- Holds the outer gear ring of a robot's shoulder reducer to the arm, and carries the arm on a roller bearing. 300 a year.
- Datum: the gear ring's outer face. The ring is Ø110 with a Ø90 pilot 3 mm high. Sixteen M5 screws on Ø100 pass through it into the arm.
- Crossed roller bearing 90 × 106 × 8, starting 11 mm from the datum. Its inner ring is clamped by an M90 × 1 ring nut 5.5 mm long.
- The bearing's fixed housing begins 9.5 mm from the datum, with a Ø103 opening. Up to there a fixed Ø112 bore surrounds the part, and a fixed hub closes the far end 25 mm from the datum. Nothing that turns with the arm may touch any of them.
- An Ø81.2 gear cup works inside and must stay clear.
- Peak joint torque 255 Nm; runs in grease.

One part both clamps the gear ring and carries the bearing, so the joint's bearing is centred directly on its gear. A Ø90 recess fits the ring's pilot.

The clamping disc is Ø111 and 9 mm thick, which stays 0.5 mm short of the fixed housing and 0.5 mm clear of the fixed bore all round. The M5 heads lie on too wide a circle to stand up inside the housing's opening, so they are sunk flush, with 3.7 mm of metal under them.

A narrow step then lifts the bearing to 11 mm. The journal is 0.02 mm over size for a press fit, and the M90 × 1 thread follows directly, ending 0.5 mm short of the hub. The bore is Ø85, 1.9 mm clear of the cup all round.

That leaves a sleeve only 2.5 mm thick, and 1.8 mm under the thread's relief groove, which is why it is C45 steel and not aluminium. It is turned and threaded from tube, drilled, and blackened.

CAD program (FreeCAD, mm):

```python
"""J2 carrier. Clamps the circular spline (the outer gear ring) to the arm, and is the roller bearing's journal.
z = 0 is the ring's face on the arm's side; the datum, its outer face, is at z = 17."""

import math
import FreeCAD as App
import Part
from FreeCAD import Vector

LEAD_IN = 0.5
BEARING_PRESS = 0.02
CLEAR = {3: 3.4, 4: 4.5, 5: 5.5, 6: 6.6, 8: 9, 10: 11}
J2_SET_T, J2_SET_PILOT_D, J2_SET_PILOT_T = 17, 90, 3
J2_SET_BOLTS, J2_SET_COUNT, J2_SET_M = 100, 16, 5
CARRIER_D, CARRIER_T, CARRIER_BORE, CARRIER_STEP, CARRIER_SINK = 111, 9, 85, 2, 5.3
LOCK_T = 5.5
LOCK_RELIEF = (1.5, 0.7)
J2_ROLLER_BORE, J2_ROLLER_WIDTH = 90, 8


def polar(r, angle):
    return (r * math.cos(math.radians(angle)), r * math.sin(math.radians(angle)))


def circle_of(d, count, start=0):
    return tuple(polar(d / 2, start + 360 * k / count) for k in range(count))


def corners(w, h, u=0, v=0):
    return tuple((u + a * w / 2, v + b * h / 2) for a, b in ((1, 1), (-1, 1), (-1, -1), (1, -1)))


def chamfered(profile):
    """A corner with a third number is broken by that much."""
    points = []
    for before, corner, after in zip(profile[-1:] + profile[:-1], profile, profile[1:] + profile[:1]):
        if len(corner) < 3 or not corner[2]:
            points.append(tuple(corner[:2]))
            continue
        for other in (before, after):
            share = corner[2] / math.dist(corner[:2], other[:2])
            points.append(tuple(c + (o - c) * share for c, o in zip(corner[:2], other)))
    return points


def spin(profile):
    """Revolves (r, z) corners about z."""
    points = [Vector(r, 0, z) for r, z in chamfered(profile)]
    section = Part.Face(Part.makePolygon(points + points[:1]))
    return section.revolve(Vector(0, 0, 0), Vector(0, 0, 1), 360)


ROLLER_START = J2_SET_T + CARRIER_T + CARRIER_STEP
ROLLER_END = ROLLER_START + J2_ROLLER_WIDTH
JOURNAL_R, LOCK_END = (J2_ROLLER_BORE + BEARING_PRESS) / 2, ROLLER_END + LOCK_T
LOCK_THREAD = LOCK_T - 0.5  # length; its relief runs on under the bearing
CARRIER_PROFILE = [(J2_SET_PILOT_D / 2, J2_SET_T, LEAD_IN), (CARRIER_D / 2, J2_SET_T, 0.3), (CARRIER_D / 2, J2_SET_T + CARRIER_T), (JOURNAL_R + 2.5, J2_SET_T + CARRIER_T), (JOURNAL_R + 2.5, ROLLER_START),
                   (JOURNAL_R, ROLLER_START), (JOURNAL_R, ROLLER_END - LEAD_IN), (J2_ROLLER_BORE / 2, ROLLER_END), (J2_ROLLER_BORE / 2, LOCK_END, LEAD_IN), (CARRIER_BORE / 2, LOCK_END, 0.3),
                   (CARRIER_BORE / 2, J2_SET_T + J2_SET_PILOT_T + 0.2), (J2_SET_PILOT_D / 2, J2_SET_T + J2_SET_PILOT_T + 0.2)]

width, depth = LOCK_RELIEF
part = spin(CARRIER_PROFILE)
part = part.cut(spin(list(corners(2 * depth, width, J2_ROLLER_BORE / 2, LOCK_END - LOCK_THREAD - width / 2))))

holes = []
head_depth = CARRIER_SINK + CARRIER_STEP
for x, y in circle_of(J2_SET_BOLTS, J2_SET_COUNT, 180 / J2_SET_COUNT):
    holes.append(Part.makeCylinder(CLEAR[J2_SET_M] / 2, CARRIER_T + CARRIER_STEP, Vector(x, y, J2_SET_T)))
    holes.append(Part.makeCylinder(9 / 2, head_depth, Vector(x, y, ROLLER_START - head_depth)))
part = part.cut(holes)

result = part.removeSplitter()
Part.show(result)
```
